- Forms the handle end of a portable generator's open cage: two uprights, the top between them, and two thirds of each sill.
- Datum: middle of the cage at floor level; x toward the handle, y across, z up.
- The cage's other part ends in two round tubes, 25.4 outside and 21.6 inside, at x = −84, y = ±227.8, z = 83.2.
- Rails coped for 25.4 rounds meet the uprights at x = 247.3, y = ±227.8; their tops are at z = 420.
- A crossmember lies across both sills from x = 93 to 183 and needs them straight; a second one bridges the joints to the other part and ends at x = −13.
- The handle's clamp, 26 open, slips over the top member at x = 247.3, z = 501.8. Two vertical M8 bolts at y = ±24 pass through steel sleeves 14.29 across.
- Load: 250 N upward at the grip, x = 626.
- Outdoor use; 30,000 a year.

The ends must butt onto 25.4 × 1.9 tube, so the hoop is the same tube in S235, bent in one piece with four bends. No corner needs a weld.

The handle pulls 626 − 247 = 379 mm outside the top member: 250 N × 0.379 m = 95 N m. Each upright takes half of that in bending, 47,500 / 767 = 62 MPa, far below 235 MPa.

The bend radius is 63.5 on the centre line, two and a half diameters. The sill's bend then begins at x = 183.8, just outside the crossmember, and the upper bend at z = 438, above the rails. A larger radius would put the crossmember on a curve.

Two holes of 14.5 go right through the top member at y = ±24. They take the sleeves with 0.2 of play, so that the bolts clamp steel and do not crush the tube. They are drilled after bending, which sets them square to the finished hoop.

CAD program (CadQuery, mm):

```python
"""Handle hoop."""

import cadquery as cq

SIDES = (-1, 1)
GA14 = 1.9
FRAME_L, FRAME_W, FRAME_H, FRAME_BOTTOM = 520, 481, 444, 70.5
TUBE, TUBE_WALL, TUBE_BEND = 25.4, GA14, 63.5
HOOP_SEAM = 84
POST_X, POST_Y = (FRAME_L - TUBE) / 2, (FRAME_W - TUBE) / 2
FRAME_TOP = FRAME_BOTTOM + FRAME_H
SILL_Z, TOP_Z = FRAME_BOTTOM + TUBE / 2, FRAME_TOP - TUBE / 2
HANDLE_BOLT_Y = 24
HANDLE_BOLTS = [(POST_X, side * HANDLE_BOLT_Y) for side in SIDES]
SLEEVE_HOLE = 14.5


def hoop(seam):
    """The centre line of one end of the cage, from its seam in one sill to that in the other."""
    side = [(seam, POST_Y, SILL_Z), (POST_X, POST_Y, SILL_Z), (POST_X, POST_Y, TOP_Z)]
    return [*[(x, -y, z) for x, y, z in side], *side[::-1]]


HANDLE_HOOP = hoop(-HOOP_SEAM)

path = cq.Wire.makePolygon([cq.Vector(*p) for p in HANDLE_HOOP]).fillet(TUBE_BEND)

tube = (
    cq.Workplane("YZ", origin=HANDLE_HOOP[0])
    .circle(TUBE / 2)
    .circle(TUBE / 2 - TUBE_WALL)
    .sweep(path)
)

holes = (
    cq.Workplane("XY", origin=(0, 0, FRAME_TOP))
    .pushPoints(HANDLE_BOLTS)
    .circle(SLEEVE_HOLE / 2)
    .extrude(-(TUBE + 5))
)

result = tube.cut(holes)
```
